- Carries and turns a brush roller in a floor sweeper, at 1,200 rpm.
- Datum: the middle of the roller's length; the drive end is positive.
- Roller: two bought half shells with a 15 mm bore, 272 mm long over their ends. Hand screws, M5 × 20, pull them onto the shaft from opposite sides at −60 and +60 mm. Their heads seat 21 mm from the axis.
- Bearings: 6001, bore 12 mm, from 133 to 141 mm at both ends; the inner rings turn with the shaft.
- Toothed pulley: bore 10 mm, from 150 to 162 mm, with a radial M4 set screw at 156.
- Room: frame walls at −165 and +165 mm.
- Load: 1.2 N m peak, and up to 100 N of belt pull.
- Dust, hair and damp litter. 800 a year.

Stress is no issue here: the belt's 100 N, 19 mm outside the bearing's middle, gives 11 MPa on the 12 mm journal. The fits and the litter decide, so the shaft is stainless 303, turned at both ends from 15 mm bright bar that already suits the shells.

The step from 15 to 12 mm locates each bearing at 133 mm. The journals are ground in line, 0.008 mm over size for a press fit. The pulley's seat is 0.02 mm under 10 mm, so it slides on. A flat 1 mm deep takes its set screw and keeps any burr below the bore.

Two M5 holes go right through the shaft. A screw enters each from both sides and stops 1 mm short of the axis, so the pair don't meet and each has 6.5 mm of thread.

The shaft ends at 162 mm, 3 mm short of the wall.

CAD program (build123d, mm):

```python
"""Roller shaft."""

import functools
from build123d import *

ROLLER_SCREW_Y = 60
SHAFT_D, ROLLER_BEARING, ROLLER_BEARING_Y, SHAFT_END_D = 15, (12, 28, 8), 133, 10  # 6001
PULLEY_Y = 150
PULLEY_W = 12
CUT = Mode.SUBTRACT


def grid(xs, ys):
    return [(x, y) for x in xs for y in ys]


def both(value, middle=0):
    return middle - value, middle + value


def at_x(x):
    """Sketches here read (y, z) and grow toward +x."""
    return Plane.YZ.offset(x)


def at_z(z):
    return Plane.XY.offset(z)


def outline(plane, points):
    """A polygon; a third number rounds that corner."""
    area = sum(a[0] * b[1] - b[0] * a[1] for a, b in zip(points, [*points[1:], points[0]]))
    with BuildSketch(plane) as sketch:
        Polygon(*[p[:2] for p in points[:: 1 if area > 0 else -1]], align=None)
        for p in points:
            if len(p) > 2 and p[2] > 0:
                fillet(sketch.vertices().sort_by_distance((p[0], p[1], 0))[0], p[2])
    return sketch.sketch


def slab(plane, length, width, height, at=((0, 0),), r=0, mode=Mode.ADD, draft=0):
    """Rectangles about the given middles, extruded from the plane."""
    with BuildSketch(plane) as sketch:
        with Locations(*at):
            if 2 * r >= min(length, width):
                SlotOverall(max(length, width), min(length, width), rotation=90 * (width > length))
            elif r:
                RectangleRounded(length, width, r)
            else:
                Rectangle(length, width)
    extrude(sketch.sketch, amount=height, dir=plane.z_dir, taper=draft, mode=mode)


def block(xs, ys, zs, r=0, mode=Mode.ADD):
    """A box between limits, its upright edges rounded by r."""
    slab(at_z(zs[0]), abs(xs[1] - xs[0]), abs(ys[1] - ys[0]), zs[1] - zs[0], [(sum(xs) / 2, sum(ys) / 2)], r, mode)


def boss(plane, d, height, at=((0, 0),), mode=Mode.ADD):
    with BuildSketch(plane) as sketch:
        with Locations(*at):
            Circle(d / 2)
    extrude(sketch.sketch, amount=height, dir=plane.z_dir, mode=mode)


def holes(plane, d, depth, at=((0, 0),)):
    boss(plane, d, depth, at, CUT)


def turned(profile, mode=Mode.ADD):
    """Revolves (radius, z) corners about z."""
    revolve(outline(Plane.XZ, profile), Axis.Z, mode=mode)


JOURNAL_R, JOURNAL_END, SHAFT_END = ROLLER_BEARING[0] / 2 + 0.004, ROLLER_BEARING_Y + ROLLER_BEARING[2], PULLEY_Y + PULLEY_W
SHAFT_PROFILE = [
    (JOURNAL_R - 0.5, -JOURNAL_END), (JOURNAL_R, -JOURNAL_END + 0.5), (JOURNAL_R, -ROLLER_BEARING_Y), (SHAFT_D / 2, -ROLLER_BEARING_Y), (SHAFT_D / 2, ROLLER_BEARING_Y),
    (JOURNAL_R, ROLLER_BEARING_Y), (JOURNAL_R, PULLEY_Y - 0.5), (JOURNAL_R - 0.5, PULLEY_Y), (SHAFT_END_D / 2 - 0.01, PULLEY_Y), (SHAFT_END_D / 2 - 0.01, SHAFT_END - 0.5), (SHAFT_END_D / 2 - 0.5, SHAFT_END),
]  # fmt: skip
FLAT, SHAFT_FLAT_Y, ROLLER_SCREWS = 1, PULLEY_Y + 2, grid((0,), both(ROLLER_SCREW_Y))


@functools.cache
def make_roller_shaft():
    with BuildPart() as shaft:
        turned(SHAFT_PROFILE + [(0, SHAFT_END), (0, -JOURNAL_END)])
        block((SHAFT_END_D / 2 - FLAT, SHAFT_D), both(SHAFT_D), (SHAFT_FLAT_Y, SHAFT_END), mode=CUT)
        holes(at_x(-SHAFT_D), 5, 2 * SHAFT_D, ROLLER_SCREWS)
    return shaft.part


result = make_roller_shaft()
```
